A clamp holds the end of a soft rubber spine between two wooden plates. However hard its bolts are tightened, the gap between the plates must stay at 9 mm, or the air lines in the rubber close. Your part goes round each bolt and sees to that.

Heights from the clamp's underside, which lies on the floor: lower plate 3 to 6 mm, rubber 6 to 15 mm, upper plate 15 to 21 mm. Plate holes are 8.3 mm, the hole in the rubber 8 mm. The bolt is an M5 countersunk screw from below, with a 90° head 11.2 mm across that may not stand proud. On top come a washer of 10 mm and a nut. Tightening force: 3 kN. Eight a year.

The bolt should squeeze metal only. The sleeve runs the full 21 mm, so the washer lands on its end just as it touches the upper plate. A flange 15 mm across and 3 mm thick carries the lower plate. Between flange and washer the plates have exactly 18 mm, which is 3 + 9 + 6.

The bolt's head sinks into the flange: the cone is 2.85 mm deep, so the head ends flush with the floor face.

With an outside of 8 mm and a bore of 5.5 mm, the smallest bearing area is the chamfered top end, a ring from 5.5 to 7.4 mm, or 19 mm². There 3 kN gives about 156 MPa, and 6061-T6 yields near 275. A plastic sleeve would creep at that stress.

It is round throughout, so I turn it from bar. A 0.3 mm chamfer at the top helps it into the holes, and tumbling takes off the burrs.

The part in CadQuery (millimetres):

```python
"""Clamp sleeve. Its flange carries the lower plate; the bolt's head sits in the flange, and the nut's washer on its end."""

import cadquery as cq

M5_CLEAR = 5.5
M5_SINK = 11.2
LEAF_T = 3
UNDER_T = 3
CLAMP_GAP, CLAMP_T = 9, 6
UNDER_Z = LEAF_T
TONGUE_Z = UNDER_Z + UNDER_T
CLAMP_Z = TONGUE_Z + CLAMP_GAP
PLATE_TOP = CLAMP_Z + CLAMP_T
SLEEVE_D = 8
SLEEVE_EDGE = 0.3
FLANGE_D = 15

result = (
    cq.Workplane("XY")
    .circle(FLANGE_D / 2)
    .extrude(UNDER_Z)
    .union(cq.Workplane("XY").circle(SLEEVE_D / 2).extrude(PLATE_TOP))
    .edges("<Z or >Z")
    .chamfer(SLEEVE_EDGE)
    .faces("<Z")
    .workplane(origin=(0, 0, 0))
    .cskHole(M5_CLEAR, M5_SINK, 90)
)
```
